- Crosses the front of an outdoor cabinet's steel frame above the door opening, and steadies the tops of the two door jambs.
- Datum: middle of the front, the frame's front face, heights from the ground.
- The corner posts' front legs end 521 mm either side of the middle.
- The jambs stand 308 to 358 mm either side and end at height 1077. That is also the top of the opening, so nothing may hang below it.
- A sheet wall lies on the front face from 1077 to 1125.
- Bare copper at up to 4 kV runs 134 mm behind the front face, past the top of the opening. Keep 90 mm of air.
- Load: about 50 N, square to the front, from the door's gasket.
- Rain and condensation for decades. 120 a year.

The live copper decides the depth: 134 - 90 leaves 44 mm behind the front face. A 50 mm angle like those common in such frames would leave only 84 mm of air. I take 40 x 40 x 4 mm, which leaves 94.

One leg lies flat over the jamb ends at 1077, and the other stands up behind the sheet wall, so nothing enters the opening. The length is 2 x 521 = 1042 mm, cut square to meet the post legs.

Stiffness is ample. With I of about 46,000 mm⁴, 50 N at mid-span bends it by 50 x 1042³ / (48 x 210,000 x 46,000) = 0.12 mm.

It is S235 stock angle, sawn and welded in, with no holes. The open section lets the zinc run off when the whole frame is hot-dipped.

CAD program (OpenSCAD, mm):

```openscad
// Lintel. Its length lies along z, with 0 at the middle of the front; x runs back from the frame's front face, and y runs up from height 1077.

$fn = 96;

FRAME_Y = 571;
ANGLE = 50;
LINTEL = 40;
LINTEL_T = 4;
start = ANGLE - FRAME_Y;
end = FRAME_Y - ANGLE;
legs = [LINTEL, LINTEL];
t = LINTEL_T;

module bar() {
    translate([0, 0, start])
        linear_extrude(height = end - start)
            polygon([[0, 0], [legs[0], 0], [legs[0], t], [t, t], [t, legs[1]], [0, legs[1]]]);
}

bar();
```
